Each outward stroke of an air slide ends on this fixed block. Datum: the front corner of the body's aluminium shelf, x0 at its outer side, y0 on its top, z0 at its front end; the block lies towards −x and −z.
- Shelf: M3 threads at x−6.8, z−4 and z−19.5, for M3x10 cap screws. A 3x8 mm dowel at x−6.8, z−9.5 stands 3.5 mm proud.
- An 11 mm urethane pad, centred on x−8, y6, arrives from behind and must be stopped at z−23.5. It presses with 620 N and needs full support.
- The moving saddle passes at y12.3 above and x−14 beside; the tool plate comes to z0.5. Nothing may stand out past x0.
- Indoors, 20 blows a minute. 1,200 a year.

The pad covers y0.5 to y11.5 and reaches in to x−13.5. The block is therefore 13.5 mm wide and 11.8 mm high at its rear end, 0.5 mm clear of the saddle both ways. Ahead of this 8.5 mm long anvil it drops to 8.8 mm.

It is milled from bright C45 square bar and nickel plated. Steel matters because the rear screw's counterbore comes within 1 mm of the struck face. Taken as a flat strip across the 6 mm hole, that wall sees about 210 MPa, roughly half of what the bar bears.

The dowel takes the thrust: 620 N on 7.1 mm² is 88 MPa. The blow lies 6 mm above the shelf and tips the block about its front edge, which pulls the rear screw with 620 × 6/19.5 = 190 N. The metal under both heads is 5.3 mm thick, so the M3x10 screws get 4.7 mm of thread in the body.

CAD program (CadQuery, mm):

```python
"""Stop block. Its origin is the outer front corner of its seat."""

import cadquery as cq

NICK = 0.1  # countersink at the dowel hole
EDGE = 0.2  # broken edges
REAM_STOCK, REAM_RUN_OUT = 0.2, 0.5
M3_CLEAR, M3_COUNTERBORE = 3.4, 6  # for ISO 4762 M3
BODY_W = 67
BODY_L = 90
BLOCK_H, BLOCK_CHAMFER = 8.8, 0.5
BLOCK_W, BLOCK_L = 13.5, 23.5
ANVIL_H, ANVIL_L = 11.8, 8.5  # the block's raised rear end, which backs the whole pad
BLOCK_HOLE_X, BLOCK_SCREW_INSET, BLOCK_PIN_INSET, BLOCK_GRIP = 26.7, 4, 9.5, 5.3
BLOCK_SCREW_ZS = (BODY_L - BLOCK_SCREW_INSET, BODY_L - BLOCK_L + BLOCK_SCREW_INSET)
PIN_D = 3
PIN_SOCKET = 3.8


def dowel_hole(work, point, d, depth, through=None):
    """Reamed H7, in a pilot that goes through or is flat-drilled deep enough for the reamer's run-out."""
    return (
        work.pushPoints([point])
        .hole(d - REAM_STOCK, through or depth + REAM_RUN_OUT)
        .pushPoints([point])
        .cskHole(d, d + 2 * NICK, 90, depth)
    )


def corner_box(length, y=0):
    return cq.Workplane("XY", origin=(-BLOCK_W, y, -length)).box(BLOCK_W, ANVIL_H, length, centered=False)


hole_x = BLOCK_HOLE_X - BODY_W / 2
block = (
    corner_box(BLOCK_L)
    .edges("#Y")
    .chamfer(EDGE)
    .cut(corner_box(BLOCK_L - ANVIL_L, BLOCK_H))
)
block = (
    block.edges("|Z")
    .edges(cq.selectors.NearestToPointSelector((0, BLOCK_H, -(BLOCK_L - ANVIL_L) / 2)))
    .chamfer(BLOCK_CHAMFER)
)
block = (
    block.copyWorkplane(cq.Workplane("ZX", origin=(0, ANVIL_H, 0)))
    .pushPoints([(z - BODY_L, hole_x) for z in BLOCK_SCREW_ZS])
    .cboreHole(M3_CLEAR, M3_COUNTERBORE, ANVIL_H - BLOCK_GRIP)
)
block = dowel_hole(block.copyWorkplane(cq.Workplane("XZ")), (hole_x, -BLOCK_PIN_INSET), PIN_D, PIN_SOCKET)

result = block
```
